A sliding shaft in a vacuum tube needs a collar that carries its forward stop buffer. The shaft is a Ø20 tube with a 2 mm wall. Three radial Ø2.7 holes, 120° apart, are provided for the collar; measure forward from their centres.

The buffer is a slit PEEK disc, Ø32.8 × 2.5 with a Ø20.3 bore. Its back lies at 5 mm. It must be carried only outside Ø30.5, because it works by dishing, about 0.3 mm at the full blow of 465 N. Its slit lets it close to about Ø31.9 for fitting, before the shaft goes through.

At the end of the stroke a Ø25 sleeve strikes the buffer at 7.5 mm, and a fixed ring of Ø33.6 bore stands at 11 mm. The tube's bore is Ø37. Behind the holes 10 mm of shaft are free, up to a vent hole.

The collar is baked at 230 °C and must not shift on the shaft. Yearly need: 60.

The blow must pass from the buffer's rim into a thin-walled shaft, so I pin the collar instead of clamping it. Three M4 threads take dog-point screws whose Ø2.5 tips enter the shaft's holes: 465 N / (3 × 4.9 mm²) = 32 MPa in shear. The collar's wall, about 7.5 mm thick there, buries the screws below its surface.

It is turned from 316L, with outside, bore and buffer groove in one chucking. The Ø20.04 bore slides over the shaft. At Ø35 the collar clears the tube by 1 mm all round.

The buffer lies on a ledge that starts at Ø30.5. Inside it the floor is sunk 1 mm, about three times the expected dishing. A groove of Ø33.4 × 3 mm takes the disc's edge, and a Ø32 lip in front keeps it in: the disc is squeezed past it and springs open. The lip ends 9 mm ahead of the screws, 2 mm short of the fixed ring.

CAD program (OpenSCAD, mm):

```openscad
// Stop collar. z runs forward from its rear face; the centres of the screw holes, from which the brief measures, lie at z = 4.5.

$fn = 96;

EDGE = 0.3;
PILOT_PLAY = 0.04;  // on the diameter, between bore and shaft
DOG_SCREW_M = 4;
OUTER_D = 20;
THIRDS = [0, 120, 240];
STOP_D = 35;
STOP_L = 13.5;
STOP_SCREW_Z = 4.5;
HUB_BORE = OUTER_D + PILOT_PLAY;
STOP_HOLLOW_D = 30.5;
STOP_HOLLOW_Z = 8.5;
STOP_LEDGE_Z = 9.5;
STOP_GROOVE_D = 33.4;
STOP_GROOVE_W = 3;
STOP_LIP_D = 32;

// Places on a circle, their z pointing outward and their x along the axis.
module radial(r, z, angles) {
    for (a = angles)
        rotate([0, 0, a]) translate([r, 0, z]) rotate([0, 90, 0]) children();
}

// A turned piece, from the (diameter, z) corners of half its section.
module turned(corners) {
    rotate_extrude() polygon([for (c = corners) [c[0] / 2, c[1]]]);
}

difference() {
    turned([
        [HUB_BORE + 2 * EDGE, 0],
        [STOP_D - 2 * EDGE, 0],
        [STOP_D, EDGE],
        [STOP_D, STOP_L - EDGE],
        [STOP_D - 2 * EDGE, STOP_L],
        [STOP_LIP_D + 2 * EDGE, STOP_L],
        [STOP_LIP_D, STOP_L - EDGE],
        [STOP_LIP_D, STOP_LEDGE_Z + STOP_GROOVE_W],
        [STOP_GROOVE_D, STOP_LEDGE_Z + STOP_GROOVE_W],
        [STOP_GROOVE_D, STOP_LEDGE_Z],
        [STOP_HOLLOW_D, STOP_LEDGE_Z],
        [STOP_HOLLOW_D, STOP_HOLLOW_Z],
        [HUB_BORE, STOP_HOLLOW_Z],
        [HUB_BORE, EDGE]
    ]);
    radial(0, STOP_SCREW_Z, THIRDS)
        cylinder(d = DOG_SCREW_M, h = STOP_D);
}
```
